Six metal bars of a toy xylophone rest on two wooden rails, and would buzz on bare wood. Design the soft layer between them, one per rail, 100,000 a year.

Measured from the middle of the rail:

- The rail's top is 13 mm wide between its rounded edges.
- Six pins with 2.5 mm shanks stand on its centre line, 25.06 mm apart, the outer two 62.65 mm from the middle. They are pressed in through your part.
- The bars are 20 mm wide, 2 mm thick and centred on the pins. Your part should not show beyond the outer bars.
- The pin heads' undersides are 5 mm above the rail. Each bar must keep 0.5 to 1.5 mm of free lift.

The load is light: the bars' weight and a child's blows. The two rails lean opposite ways, and I'd like one shape for both.

Felt is soft enough to let a bar ring and is cheap to cut, so the part is a flat strip, cut from the roll on a steel-rule die.

It is 2 mm thick. With a 2 mm bar on top, that leaves 1 mm under the pin heads, the middle of the allowed lift. The width is 11 mm, which keeps 1 mm clear of the rail's rounded edges on each side and leaves room for a slight error in gluing.

At 140 mm long, it runs past the outer pins by over 7 mm, yet ends under the outer bars, which reach about 72.7 mm from the middle. The six holes are 3 mm, so the pins pass without dragging the felt down, and 4 mm of felt remains beside each for the die. The corners are rounded 1 mm. The strip is symmetrical end to end, so the same piece fits either rail.

CAD program (CadQuery, mm):

```python
"""Felt strip."""

from math import cos, radians
import cadquery as cq

BAR_LENGTHS = {"C": 100.7, "D": 95.1, "E": 89.7, "F": 87.1, "G": 82.2, "A": 77.6}
BAR_PITCH = 25
RAIL_ANGLE = 4
FELT_W = 11
FELT_L, FELT_T, FELT_CORNER_R, FELT_HOLE_D = 140, 2, 1, 3
FELT_PITCH = BAR_PITCH / cos(radians(RAIL_ANGLE))

felt = (
    cq.Workplane("XY")
    .rect(FELT_W, FELT_L)
    .extrude(FELT_T)
    .edges("|Z")
    .fillet(FELT_CORNER_R)
)
holes = (
    cq.Workplane("XY")
    .rarray(1, FELT_PITCH, 1, len(BAR_LENGTHS))
    .circle(FELT_HOLE_D / 2)
    .extrude(FELT_T)
)

result = felt.cut(holes)
```
